Double-acting piston for a small air gripper, 2.55 mm of travel. z = 0 is its rearmost face at the closed end of travel, z positive toward the front.
- Cylinder: hard-anodised, 16 mm from z 2.4 forward; flat floor at z 12.1, which is the forward stop. Front air enters at z 11.4, rear air behind z 1.
- Cam shaft: 5.96 mm, its end at z 6.55, with an M3 thread in it.
- Bolt from the rear: M3, head 6.0 mm across and 4 high, with an O-ring of 1 mm cord in a 4.5 mm groove. The cap behind has a pocket 8 mm across, which gives the head room back to z -1.2.
- It carries a two-lobed seal 16 × 11 × 1.6 and a slit magnet ring 15.5 × 11 × 2.
- Pressure up to 0.7 MPa on either side; two cycles a second.

The length follows from the stop: 12.1 less 2.55 mm of travel gives 9.55 mm. 6061-T6 keeps the moving mass low, and hard anodising lets the piston run on the bore without a wear ring.

The seal groove is 2 mm wide and centred at z 3.2. The seal is then just inside the full bore when closed, and at z 5.75 when open, well short of the front port. The magnet sits ahead of it. The land between them is 15.9 mm and guides; the outer lands are smaller and let air past. A 9 mm pad on each face stands 0.5 mm proud; the front one lets air spread over the face even at the stop.

A 6 mm recess, 3 mm deep, centres the cam's shaft. Behind it 3.25 mm of metal is clamped by the bolt. The head's bore is 6.1 mm, which squeezes the O-ring to 0.8 mm, 20%. It is 3.3 mm deep, so 0.7 mm of head stands out at the rear, 0.5 mm short of its limit.

The model, in build123d:

```python
"""Piston. Seal groove to the rear, guide land, magnet groove to the front, and a pad on each face"""

from build123d import *

LEAD_IN = 0.3
BORE_D, BORE_END = 16, 18.2  # BORE_END, the flat floor, and PISTON_Z, this part's z = 0, are measured from the gripper's rear face
ROD_D = 6
STROKE = 2.55  # moves each jaw 2 once the play of wedge and slide is taken up
PISTON_Z = 6.1
PISTON_L = BORE_END - STROKE - PISTON_Z
GUIDE_D = BORE_D - 0.1  # the land between seal and magnet runs in the bore, with 0.05 of play over both hard coats
PISTON_D, PISTON_FRONT_D = 15.6, 15  # the other two lands let the air by
PAD_D, PAD_H = 9, 0.5
SEAL_GROOVE_D, SEAL_GROOVE_W, SEAL_GROOVE_Z = 11, 2, 2.2
MAGNET_BORE = 11
MAGNET_T = 2
MAGNET_Z = 6
MAGNET_PLAY = 0.2
SPIGOT_DEPTH = 3
HEAD_BORE_D, HEAD_BORE_DEPTH, BOLT_HOLE_D = 6.1, 3.3, 3.2

r, guide, front, c = PISTON_D / 2, GUIDE_D / 2, PISTON_FRONT_D / 2, LEAD_IN
seal_end, magnet_end = SEAL_GROOVE_Z + SEAL_GROOVE_W, MAGNET_Z + MAGNET_T + MAGNET_PLAY
rim_end, spigot_z = PISTON_L - PAD_H, PISTON_L - SPIGOT_DEPTH
with BuildPart() as piston:
    with BuildSketch(Plane.XZ):
        Polygon(
            (HEAD_BORE_D / 2 + c, 0), (PAD_D / 2, 0), (PAD_D / 2 + PAD_H, PAD_H), (r - c, PAD_H), (r, PAD_H + c),
            (r, SEAL_GROOVE_Z), (SEAL_GROOVE_D / 2, SEAL_GROOVE_Z), (SEAL_GROOVE_D / 2, seal_end), (guide, seal_end),
            (guide, MAGNET_Z - c), (r, MAGNET_Z), (MAGNET_BORE / 2, MAGNET_Z), (MAGNET_BORE / 2, magnet_end), (front, magnet_end),
            (front, rim_end - c), (front - c, rim_end), (PAD_D / 2 + PAD_H, rim_end), (PAD_D / 2, PISTON_L),
            (ROD_D / 2 + c, PISTON_L), (ROD_D / 2, PISTON_L - c), (ROD_D / 2, spigot_z),
            (BOLT_HOLE_D / 2, spigot_z), (BOLT_HOLE_D / 2, HEAD_BORE_DEPTH), (HEAD_BORE_D / 2, HEAD_BORE_DEPTH),
            (HEAD_BORE_D / 2, 2 * c), align=None)
    revolve(axis=Axis.Z)

result = piston.part
```
